Job: melt filament at up to 260 °C, and pass the heat of a 35 W cartridge to the nozzle. Yearly need: 100, one per printer.

Datum is the nozzle's axis at the block's top face, y to the rear. From above comes the isolator, M6 with 5.5 mm of thread. From below comes the nozzle, M6 with 5 mm of thread. Their ends must be tightened against each other inside the block, or plastic leaks out. A 2 mm steel pin, 16 mm long, stands at (0, 7), flush with the block's underside, and reaches into the plate above to keep the block from turning. When a nozzle is changed, a spanner on the block takes the torque. The heater is 6 mm across and 20 long, the temperature sensor 3 across and 15 long. Both have their wires to the rear, and both must be replaceable.

The two threads together are 10.5 mm long, so the block has to be lower than that. At 10 mm, the nozzle meets the isolator while 0.5 mm still shows under the block, and the joint closes on the ends rather than on the block's face.

I use brass. Aluminium 6061 loses its temper at 260 °C, and this M6 thread will see many nozzle changes. The block is a 28 mm length sawn from 20 x 10 mm flat bar, then drilled, reamed and tapped in a jig.

The heater's bore runs through the 20 mm width, so its whole length is in metal, 2.5 mm from the thread. The sensor lies on the other side, 1.5 mm from the thread, where it reads the melt rather than the heater. An M3 set screw from each end holds them, in 4.5 mm of wall. The pin is pressed into a 1.98 mm hole.

CAD program (CadQuery, mm):

```python
"""Heater block."""

import math
import cadquery as cq

BLOCK_X, BLOCK_Y, BLOCK_H = (-12, 16), (-10, 10), 10  # from the nozzle
HEATER, SENSOR = (8.5, 6, 20), (-6, 3, 15)  # place in the block, diameter, length
BLOCK_PIN_Y = 7
BLOCK_PIN_HOLES = (1.98, 2.2)


def boss(d, start, way, length):
    return cq.Workplane(cq.Plane(start, normal=way)).circle(d / 2).extrude(length)


heater_block = (
    cq.Workplane("XY")
    .box(BLOCK_X[1] - BLOCK_X[0], BLOCK_Y[1] - BLOCK_Y[0], BLOCK_H)
    .translate((sum(BLOCK_X) / 2, sum(BLOCK_Y) / 2, -BLOCK_H / 2))
    .cut(boss(6, (0, 0, 0), (0, 0, -1), BLOCK_H))  # M6
    .cut(boss(BLOCK_PIN_HOLES[0], (0, BLOCK_PIN_Y, 0), (0, 0, -1), BLOCK_H))
)
for (x, d, _), side in zip((SENSOR, HEATER), BLOCK_X):
    heater_block = heater_block.cut(
        boss(d, (x, BLOCK_Y[1], -BLOCK_H / 2), (0, -1, 0), BLOCK_Y[1] - BLOCK_Y[0])
    ).cut(
        boss(3, (side, 5, -BLOCK_H / 2), (math.copysign(1, -side), 0, 0), abs(side - x))  # M3
    )

result = heater_block
```
